Under the nose of a small greenhouse robot, a plate joins the frame's side walls and holds the forward-looking ultrasonic unit.

- Datum: centre of the plate's top face, on the line midway between its wall screws; x right, y rearward, z up.
- Side walls: inner faces at x = ±71 mm, each with two 3.4 mm holes at y = ±5.5 mm, z = -10 mm.
- Ultrasonic unit's holder: hangs below the plate, with pilot holes for 2.9 mm tapping screws at x = ±15 mm, y = -15 mm. The unit and holder weigh under 50 g.
- A soil probe moves up and down behind the plate. Its front reaches forward to y = 11.3 mm near the middle and must never touch.
- Exposed to damp air and thrown soil.
- 5 needed each year.

The plate must span 142 mm, carry the ultrasonic unit and leave the probe free. I cut it from 2 mm aluminium 5052-H32 and fold both ends down, so the screws come from outside the walls.

Each end flange is 22 mm long and 15 mm deep and takes two M3 clinch nuts in holes drilled 10 mm below the top face.

The plate runs from y = -20 to +13 mm, which gives the flanges their full length. A straight rear edge would run into the probe, which reaches forward to 11.3 mm. A notch 100 mm wide and 12 mm deep therefore moves the edge to y = 1 mm and leaves about 10 mm of clearance. Its corners have a 5 mm radius.

Two 3.4 mm holes near the front edge take the holder's screws from above, where a screwdriver reaches before the plate goes into the frame.

The part in build123d (millimetres):

```python
"""Chin plate."""

from build123d import *

SIDES = (-1, 1)  # left, right
SHEET = 2  # every plate and bracket
BEND_R = 2  # inside radius of every fold
FOLD = SHEET + BEND_R  # from a fold's outer face to where the flat begins
M3_HOLE = 3.4
CLINCH_HOLE = 4.2
CORNER_R, TAB_R, RELIEF = 5, 2, 1  # plates' and flanges' corners; a fold's relief
FRAME_X = 73
INNER_X = FRAME_X - SHEET
CROSS_FLANGE, CROSS_HOLE_DEPTH = 15, 10
CROSS_TAB = 22
CROSS_PITCH = 11
CHIN_Y = (-103, -70)
CHIN_FLANGE = -83
CHIN_NOTCH = (-50, 50, -82)  # the probe passes here
SONAR_HOLD = [(-15, 8), (15, 8)]
FRONT_SONAR_Y = -106
CUT = Mode.SUBTRACT
UP = (0, 0, 1)


def holes(d, points):
    with Locations(*points):
        Circle(d / 2, mode=CUT)


def outline(points, mode=Mode.ADD):
    """A polygon that faces +z, whichever way round its corners are listed."""
    area = sum(a[0] * b[1] - a[1] * b[0] for a, b in zip(points, [*points[1:], points[0]]))
    Polygon(*(points if area > 0 else points[::-1]), align=None, mode=mode)


def fold(start, end, a, b):
    """A right-angle fold round the line from start to end, between the directions a and b."""
    start, a, b = Vector(start), Vector(a), Vector(b)
    arcs = [Edge.make_three_point_arc(start + a * r, start + (a + b).normalized() * r, start + b * r) for r in (BEND_R, FOLD)]
    ends = [Edge.make_line(start + way * BEND_R, start + way * FOLD) for way in (a, b)]
    add(Solid.extrude(Face(Wire(arcs + ends)), Vector(end) - start))


CROSS_HOLES, CROSS_SPAN = ((-size / 2, size / 2) for size in (CROSS_PITCH, CROSS_TAB))


def end_flanges(span, screws, sides=SIDES):
    """The flanges, with clinch nuts, by which a plate is screwed to the frame's sides."""
    for s in sides:
        fold((s * (INNER_X - FOLD), span[0], -FOLD), (s * (INNER_X - FOLD), span[1], -FOLD), UP, (s, 0, 0))
        with BuildSketch(Plane.YZ.offset(s * INNER_X)) as flange:
            outline([(span[0], -FOLD), (span[0], -CROSS_FLANGE), (span[1], -CROSS_FLANGE), (span[1], -FOLD)])
            fillet(flange.vertices().group_by(Axis.Y)[0], TAB_R)
            holes(CLINCH_HOLE, [(y, -CROSS_HOLE_DEPTH) for y in screws])
        extrude(flange.sketch, amount=-s * SHEET)


def plate_outline(front, rear, span, tip=0):
    """A plate's face, relieved where its flanges end."""
    x = INNER_X - FOLD
    right = [(x - RELIEF, front), (x - RELIEF, span[0]), (x, span[0]), (x, span[1]), (x - RELIEF, span[1]), (x - RELIEF, rear)]
    outline([*([(0, front - tip)] if tip else []), *right, *[(-x, y) for x, y in right[::-1]]])


front, rear = (y - CHIN_FLANGE for y in CHIN_Y)
left, right, depth = CHIN_NOTCH
with BuildPart() as plate:
    with BuildSketch():
        plate_outline(front, rear, CROSS_SPAN)
        with Locations(((left + right) / 2, rear)):
            RectangleRounded(right - left, 2 * (CHIN_Y[1] - depth), CORNER_R, mode=CUT)
        holes(M3_HOLE, [(x, FRONT_SONAR_Y + y - CHIN_FLANGE) for x, y in SONAR_HOLD])
    extrude(amount=-SHEET)
    end_flanges(CROSS_SPAN, CROSS_HOLES)

result = plate.part
```
